A carriage rolls fore and aft in a slot between two steel rail tubes, one above the other. Each tube is 38 mm wide, and the slot is 76 mm high and 916 mm long. We need the running surface for the rollers, on the lower tube and on the upper one.

The rollers have a tread 63.2 mm in diameter and 21 mm wide, with a 72 mm flange on each side of it. The flanges guide the carriage sideways and must not touch the tubes. A roller may press with up to 9 kN when the lift stalls, and should have less than 1 mm of play between them.

The slot is open to rain and mud, and hands reach into it during service. We need twenty a year.

Two strips 6 thick leave 76 − 12 = 64 between them, so a 63.2 roller has 0.8 of play. The same thickness keeps the flanges off the tubes. They reach 4.4 beyond the tread, which leaves 1.6.

The strip is 19 wide, 1 less on each side than the roller's tread, so the flanges guide on its edges. That rules out a weld along those edges, because the bead would lie in the flanges' path. Instead there are seven 9 mm holes down the middle, 127 apart, for plug welds to the tube.

Laser-cut S355 plate gives the outline and the holes in one cut. Hands reach the long edges, which the laser leaves sharp. So a 0.3 chamfer is ground along them after cutting, on both faces, and runs on round the ends. The strip has no top or bottom, so one part serves both tubes. It is painted once welded.

CAD program (FreeCAD, mm):

```python
"""Rail strip. The rollers' path, plug-welded through its holes."""

import FreeCAD as App
import Part
from FreeCAD import Vector

MEDIUM = 6
SLOT_REAR = 365
RAIL_FRONT = 1281
STRIP_W, STRIP_PITCH, STRIP_HOLES = 19, 127, 7
EDGE_BREAK = 0.3  # chamfer on the edges that a hand meets


def holes(points, diameter, depth):
    """Through holes along z."""
    return [Part.makeCylinder(diameter / 2, depth + 2, Vector(x, y, -1)) for x, y in points]


UPPER_RAIL = dict(length=RAIL_FRONT - SLOT_REAR)
STRIP_PLUGS = [(UPPER_RAIL["length"] / 2 + (k - STRIP_HOLES // 2) * STRIP_PITCH, 0) for k in range(STRIP_HOLES)]

strip = Part.makeBox(UPPER_RAIL["length"], STRIP_W, MEDIUM, Vector(0, -STRIP_W / 2, 0))
strip = strip.makeFillet(1, [e for e in strip.Edges if e.BoundBox.ZLength > MEDIUM / 2])
strip = strip.cut(holes(STRIP_PLUGS, 9, MEDIUM))

long_edges = [e for e in strip.Edges if e.BoundBox.XLength > UPPER_RAIL["length"] / 2]
dressed = strip.makeChamfer(EDGE_BREAK, long_edges)  # on both faces, as either may lie on the tube; it runs on round the corners

result = dressed
Part.show(result)
```
